Leads and hoses leave a cable chain above a robot carriage and must come down to it. The part carries the chain's end and guides them.

- Below: a level steel plate, 105 mm along the track and 192 across. Above: a level shelf, 100 x 220, its underside 200 mm higher. The part joins the two.
- From bottom to top the part's middle shifts 102 mm toward the drive end.
- The bundle comes through a window in the shelf, 164 mm wide and 36 mm long, plugs first. It must be within reach from the robot's side all the way down.
- Leads need tying on the way down.
- The chain's overhang bends the part's base with 150 N m toward the drive end.
- 80 are needed a year.

Leads inside a tube could not be reached and tied, so the part is a channel, open toward the robot. It is folded from 4 mm S235 sheet with two bends.

A shift of 102 mm in 200 mm of height means a lean of 27 degrees, and a length of 224 mm along the slope. The channel is 180 mm wide, 172 inside, which takes the 164 mm bundle and fits the plate below with room for welds. It is 71 mm deep, 67 inside, so a 36 mm bundle and its ties fit with room to spare.

At the base, 150 N m on this section gives about 14 MPa. The sheet is chosen for stiffness and easy welding more than for strength.

The sides' ends are cut at 27 degrees in the flat, so they sit level on plate and shelf; across the bends the ends are square. Cable ties go through 7 mm holes: three up the middle of the back and four in each side, 14 mm from the open edge.

The part in build123d (millimetres):

```python
"""Bracket duct. x runs up the slope, z from the web toward the open side."""

import math
from build123d import *

BEAM_H = 180
BEAM_Z = 75
BEAM_TOP = BEAM_Z + BEAM_H
CROSS_TOP = 192
PAD_T = 15
SEAT_Z = BEAM_TOP + PAD_T
BLOCK_H = 45
BEARER_T = 19
BEARER_Z = SEAT_Z + BLOCK_H
DECK_Z = BEARER_Z + BEARER_T
DECK_T = 19
DECK_TOP = DECK_Z + DECK_T
CHAIN_H = 75
LINK_PITCH = 96
LINK_BEND = 30
CHAIN_R = LINK_PITCH / 2 / math.sin(math.radians(LINK_BEND / 2))
TRAY_T = 2
CHAIN_Z = CROSS_TOP + TRAY_T + CHAIN_H / 2
UPPER_Z = CHAIN_Z + 2 * CHAIN_R
BRACKET_T = 6
DUCT_T, DUCT_W, DUCT_RUN, DUCT_LEAN = 4, 180, 80, 27
LEAN = math.radians(DUCT_LEAN)
DUCT_Z, SHELF_Z = DECK_TOP + BRACKET_T, UPPER_Z - CHAIN_H / 2 - BRACKET_T
DUCT_L, DUCT_D = (SHELF_Z - DUCT_Z) / math.cos(LEAN), DUCT_RUN * math.cos(LEAN)
DUCT_OUTLINE = [(0, 0), (DUCT_L - 2 * DUCT_T * math.tan(LEAN), 0), (DUCT_L - 2 * DUCT_T * math.tan(LEAN), 2 * DUCT_T), (DUCT_L - DUCT_D * math.tan(LEAN), DUCT_D),
                (-DUCT_D * math.tan(LEAN), DUCT_D), (-4 * DUCT_T * math.tan(LEAN), 4 * DUCT_T), (0, 2 * DUCT_T)]  # along the slope, up the side
TIE_HOLE, TIE_XS, SIDE_TIE_XS, SIDE_TIE_DROP = 7, (32, 88, 144), (-2, 38, 120, 160), 14


def facing(origin, way, x_dir=None):
    """The place of a round part whose +z points that way."""
    return Location(Plane(origin, x_dir=x_dir, z_dir=way))


def folded(points, thickness):
    """Section of a sheet along its middle line; the inside radius is one thickness."""
    with BuildLine() as line:
        FilletPolyline(*points, radius=1.5 * thickness)
    with BuildSketch() as section:
        make_face(line.wire().offset_2d(thickness / 2, side=Side.BOTH, closed=True).edges())
        for end, before in ((points[0], points[1]), (points[-1], points[-2])):
            way = (Vector(end) - Vector(before)).normalized()
            with Locations(Vector(end) + way * thickness):
                Rectangle(2 * thickness, 2 * thickness, mode=Mode.SUBTRACT)
    return section.sketch


def channel(width, depth, thickness):
    y = (width - thickness) / 2
    return [(-y, depth), (-y, thickness / 2), (y, thickness / 2), (y, depth)]


with BuildPart() as p:
    extrude(Plane.YZ * folded(channel(DUCT_W, DUCT_D, DUCT_T), DUCT_T), amount=DUCT_L, both=True)
    with BuildSketch(Plane.XZ):
        Polygon(*DUCT_OUTLINE, align=None)
    extrude(amount=DUCT_W, both=True, mode=Mode.INTERSECT)
    with Locations(*[(x, 0) for x in TIE_XS], *[facing((x, 0, DUCT_D - SIDE_TIE_DROP), (0, 1, 0)) for x in SIDE_TIE_XS]):
        Hole(TIE_HOLE / 2)

result = p.part
```
